- Takes the current from one AA cell to a switch board behind a partition. Each box has one for a plus pip and one for a minus end.
- Datum: cell axis, on the partition face toward the cell; z toward the cell, y up.
- Plus pip: at least 1.0 mm high. Plastic lips stand at z = 1.5 beside it and must keep a flat cell end off the metal.
- Minus end: a coil spring, 4.5 inside and 5.5 outside, is soldered on and needs centring between lips like those at the plus pip. The lips are 6.2 apart.
- Side grooves: 8.6 apart, 0.5 wide along z, open at the top, floor at y = -2.9.
- The partition is 1.2 thick. A slot through it, 2.4 wide, reaches down to y = -4.1.
- Board: underside at y = -3.5, edge at z = -1.4. The joint is soldered under it, before the parts go into the box.
- 0.76 A at most. 40,000 a year.

The contact face and the solder joint lie on opposite sides of a wall, so one strip does both and saves a wire. The face is a plate 8.4 x 5.8 x 0.4, with 0.2 of play between its grooves.

A button 0.5 high brings the metal to z = 0.9. That is 0.6 behind the lips, so a pip touches it and a flat end doesn't. On the minus side the same button, 3.4 across at its foot, places the spring only roughly: it leaves at least 0.55 on each side, while the lips leave 0.35, or 0.25 when the plate lies against one groove. The soldering jig must therefore hold the spring within 0.2 of the button's axis. With that, one shape serves both cells.

From the lower edge a tail 2 wide turns back through the slot on an inside radius of 0.4. Its upper face lies at y = -3.5, flat under the board, and it ends at z = -4, which gives 2.6 mm of length to solder. The board then lies on the tails and keeps the terminals down in their grooves.

Brass C260 bends to that radius. The part is embossed, blanked, bent and then nickel plated, so the cut edges are covered too. The solder then meets nickel, which wets less readily than brass, so the joints need an activated flux.

CAD program (build123d, mm):

```python
"""Cell terminal. Its tail leaves the lower edge, passes back through the partition and lies on a pad under the board."""

from build123d import *

STRIP, STRIP_R, CONTACT_W, CONTACT_H, CONTACT_R = 0.4, 0.4, 8.4, 5.8, 0.8
BUTTON_D, BUTTON_H = 2.4, 0.5  # embossed in each contact: it meets a cell's pip, or places a spring roughly
TAIL_W, TAIL_L = 2, 4
BOARD_Z = -(CONTACT_H + STRIP) / 2 - STRIP_R  # the board's underside, a y coordinate here; it lies on the terminals' tails
LOW = (Align.CENTER, Align.CENTER, Align.MIN)
X = Vector(1, 0, 0)
Y = Vector(0, 1, 0)


def contact(length, *buttons):
    """A plate on z = 0 with buttons embossed toward +Z."""
    with BuildPart() as plate:
        with BuildSketch():
            RectangleRounded(length, CONTACT_H, CONTACT_R)
        extrude(amount=STRIP)
        for z, mode in ((STRIP, Mode.ADD), (0, Mode.SUBTRACT)):
            with Locations(*((x, 0, z) for x in buttons)):
                Cone(BUTTON_D / 2 + BUTTON_H, BUTTON_D / 2, BUTTON_H, align=LOW, mode=mode)
    return plate.part


with BuildPart() as terminal:
    add(contact(CONTACT_W, 0))
    with BuildLine(Plane.YZ) as path:
        FilletPolyline((-CONTACT_H / 2, STRIP / 2), (BOARD_Z - STRIP / 2, STRIP / 2), (BOARD_Z - STRIP / 2, -TAIL_L), radius=STRIP_R + STRIP / 2)
    with BuildSketch(Plane((0, -CONTACT_H / 2, STRIP / 2), X, Y)):
        Rectangle(TAIL_W, STRIP)
    sweep(path=path.line)

result = terminal.part
```
